A palletizing robot's welded steel pedestal stands on four legs of 100 mm square tube, each on a 12 mm floor plate, and this part braces the joint between a leg's outer face and its plate. From the foot of that face the plate runs 245 mm outward, and two anchor bolts stand 195 mm out, 75 mm to one side of the face's middle line and 245 mm to the other, where a spanner must turn a 30 mm nut. A hard stop of the arm can lift one leg with 10 kN against those anchors; the pedestal stands indoors in dust, and 2,400 of these are needed a year.

The anchors hold the plate down while the leg pulls up, so the plate bends at the leg's face with up to 10 kN x 195 mm = 1.95 kN m. Alone, a 12 mm plate 420 mm wide would see 193 MPa, too near the yield of S235. A 10 mm upright plate 190 mm high, of which 175 mm meet the leg's face, has a section modulus of 51,000 mm³ there, which brings that to 38 MPa even if one gusset takes it all.

I laser-cut it from S235, which welds to tube and plate without preheating. It runs 210 mm out, past the anchors' line, and stops 35 mm short of the plate's edge to leave room for the weld. The sloping edge drops material where the bending fades. Its ends stay blunt, 30 mm high at the toe and 25 mm wide at the top, so that the welds don't burn away a sharp point. On the leg's middle line, it leaves 70 mm to the anchor's centre for the spanner.

The leg's own weld to the plate runs along the foot of this face, and a square inner corner would stand on that bead instead of seating on tube and plate. So I cut 15 mm x 45° off that corner, and the bead passes through the gap.

The model, in build123d:

```python
"""Gusset."""

from build123d import *

GUSSET, GUSSET_T = [(15, 0), (210, 0), (210, 30), (25, 190), (0, 190), (0, 15)], 10  # the inner corner is cut to clear the leg's weld


def outline(corners, plane=Plane.XY):
    """A sketch through corners (x, y) or (x, y, radius)."""
    with BuildSketch(plane) as sketch:
        with BuildLine():
            Polyline(*[c[:2] for c in corners], close=True)
        make_face()
        for c in corners:
            if len(c) > 2:
                fillet(sketch.vertices().sort_by_distance((c[0], c[1], 0))[0], c[2])
    return sketch.sketch


BELOW = (Align.CENTER, Align.CENTER, Align.MAX)


def near(z, at=(0, 0)):
    return Pos(*at, z)


def on(place, points):
    return [place * Pos(*p) for p in points]


def holes(place, points, d, depth):
    with Locations(*on(place, points)):
        Cylinder(d / 2, depth, align=BELOW, mode=Mode.SUBTRACT)


def cut_plate(shape, thickness, *drilled):
    """A flat piece on z = 0; drilled: (points, diameter)."""
    with BuildPart() as plate:
        extrude(shape, thickness, dir=(0, 0, 1))
        for points, d in drilled:
            holes(near(thickness), points, d, thickness)
    return plate.part


result = cut_plate(outline(GUSSET), GUSSET_T)
```
